Inside a robot's roll joint, a plastic cable liner 50 mm across must be held on the axis and kept off parts that spin round it at up to 3,400 rpm. Take the joint face between forearm and gearbox as zero. On the forearm side, a 60 mm recess 2.2 mm deep leads into a 54 mm bore that ends 14 mm in. On the gearbox side, the face at the joint has a 55 mm bore and everything beyond it at least that; the last spinning screw heads end at 81 mm, and a fixed guard starts at 86 mm. The liner turns with the forearm and is secured by a 3 mm pin, 8 mm inside the forearm. The only load is the drag of the cables. We need 300 a year.

Only 2.5 mm lies between the liner and the spinning bore, so this has to be a thin, true tube. I turn it from 6061 tube, 100 mm long, with a 50 mm bore.

The forearm end is 0.09 mm over its 54 mm bore and is pressed in. A 59 mm collar, 2 mm thick, drops into the recess and stays 0.2 mm below the joint face. The gearbox then traps it, and the tube can't creep out even if the press fit relaxes.

Past the collar the outside drops to 53 mm. That leaves a 1.5 mm wall and 1 mm of air all round to the spinning parts. The tube runs on to 86 mm, up to the guard, so no cable can touch a moving screw head. A reamed 3 mm hole takes the liner's pin.

CAD program (build123d, mm):

```python
"""Guide tube."""

import math
from functools import cache
from typing import NamedTuple
from build123d import *

X = Vector(1, 0, 0)
Y = Vector(0, 1, 0)
Z = Vector(0, 0, 1)
V = Vector
CLEAR_BORE = 50  # the tube's bore, which takes the liner
TIGHT_ALLOY = 0.09
PITCH = {3: 0.5, 4: 0.7, 5: 0.8, 6: 1, 8: 1.25, 10: 1.5, 12: 1.75, 20: 2.5}  # ISO 261 coarse
DRILL_POINT = 140


class Holes(NamedTuple):
    """Equal holes: "drill", "tap" or "ream". The spots lie on the face that a screw head or the mating piece bears on."""
    name: str
    spots: list
    out: Vector
    d: float
    depth: float
    kind: str = "drill"
    through: bool = True
    sink: tuple = ()  # counterbore or spot face above the spots: diameter, height
    point: float = DRILL_POINT

    @property
    def core(self):
        return round(self.d - PITCH[self.d], 2) if self.kind == "tap" else self.d - 0.15 if self.kind == "ream" else self.d

    @property
    def drilled(self):
        return self.depth + (0 if self.through or self.kind == "drill" else 2.5 * PITCH[self.d] if self.kind == "tap" else 1)


def reamed(name, spots, out, d, depth, through=False, sink=()):
    return Holes(name, spots, out, d, depth, "ream", through, sink)


def across(out):
    """The two directions across a face, the same for a face and for its opposite."""
    u = X if abs(out.X) < 1e-6 else Y if abs(out.Y) < 1e-6 else (Z - out * out.Z / out.dot(out)).normalized()
    v = out.cross(u).normalized()
    return u, v if v.X + v.Y + v.Z > 0 else -v


def on(at, out, x=None):
    return Plane(at, x_dir=x or across(out)[0], z_dir=out)


def outline(corners, grow=0):
    """A sketch through corners (x, y) or (x, y, radius)."""
    with BuildSketch() as sketch:
        turn = sum(a[0] * b[1] - a[1] * b[0] for a, b in zip(corners, [*corners[1:], corners[0]]))
        Polygon(*[c[:2] for c in (corners if turn > 0 else corners[::-1])], align=None)
        for x, y, *radius in corners:
            if radius:
                fillet(sketch.vertices().sort_by_distance((x, y, 0))[0], radius[0])
        if grow:
            offset(amount=grow)
    return sketch.sketch


def oblong(x0, x1, y0, y1, radius):
    return [(x0, y0, radius), (x1, y0, radius), (x1, y1, radius), (x0, y1, radius)]


def steps(start, *lengths):
    """One side of a turned profile as (radius, z), from (diameter, where it ends) or, for a cone, (diameter, where it ends, diameter there)."""
    points = []
    for d, end, *last in lengths:
        points += [p for p in ((d / 2, start), ((last or [d])[0] / 2, end)) if p not in points]
        start = end
    return points


def profile(outside, inside=None, edge=0.5):
    """The closed half section of a round piece, with its square outer corners chamfered."""
    ring = outside + (inside[::-1] if inside else [(0, outside[-1][1]), (0, outside[0][1])])
    points = []
    for before, here, after in zip(ring[-1:] + ring, ring, ring[1:] + ring[:1]):
        a, b = V(here) - V(before), V(after) - V(here)
        if edge and here[0] and a.normalized().cross(b.normalized()).Z > 0.99:
            c = min(edge, 0.4 * a.length, 0.4 * b.length)
            points += [(round(p.X, 3), round(p.Y, 3)) for p in (V(here) - a.normalized() * c, V(here) + b.normalized() * c)]
        else:
            points.append(here)
    return points


def spun(points, plane=Plane.XY, mode=Mode.ADD):
    """Revolves a half section (radius, z) about the plane's normal."""
    revolve(Plane(plane.origin, plane.x_dir, -plane.y_dir) * outline(points), Axis(plane.origin, plane.z_dir), mode=mode)


def cutters(f):
    """What a seat or a set of holes takes away."""
    with BuildPart(mode=Mode.PRIVATE) as cutter:
        if isinstance(f, Holes):
            tip = 0 if f.through else f.core / 2 / math.tan(math.radians(f.point / 2))
            side = steps(-f.drilled, *[(f.core, -f.depth)] * (f.drilled > f.depth and f.kind == "tap"), (f.d, 0), *[f.sink] * bool(f.sink))
            spun([(0, -f.drilled - tip), *side, (0, side[-1][1])])
        elif isinstance(f.size, tuple):
            w, h, r = f.size
            extrude(outline(oblong(-w / 2, w / 2, -h / 2, h / 2, r)), f.height, dir=Z)
        else:
            lead_in = [(f.size, f.mouth - f.lead), (f.size, f.mouth, f.size + 2 * f.lead)] if f.mouth else [(f.size, f.height)]
            spun(profile(steps(0, *lead_in), edge=0))
    return [cutter.solid().moved(on(p, f.out).location) for p in (f.spots if isinstance(f, Holes) else [f.at])]


def machine(features):
    """Cuts seats and holes into the piece that is being built."""
    for f in features:
        add(cutters(f), clean=f is features[-1], mode=Mode.SUBTRACT)


WAVE_4_BORE = 55  # the gearbox's smallest bore
GUIDE_FROM = -14
GUIDE_TO = 86
GUIDE_TUBE = profile(steps(GUIDE_FROM, (54 + TIGHT_ALLOY, -2.2), (59, -0.2), (WAVE_4_BORE - 2, GUIDE_TO)), steps(GUIDE_FROM, (CLEAR_BORE, GUIDE_TO)))
LINER_PIN = V(0, 26.8, -8)
GUIDE_PIN_HOLE = reamed("liner pin", [LINER_PIN + Y * 0.5], Y, 3, 3, True)


@cache
def make_guide_tube():
    with BuildPart() as tube:
        spun(GUIDE_TUBE)
        machine([GUIDE_PIN_HOLE])
    return tube.part


result = make_guide_tube()
```
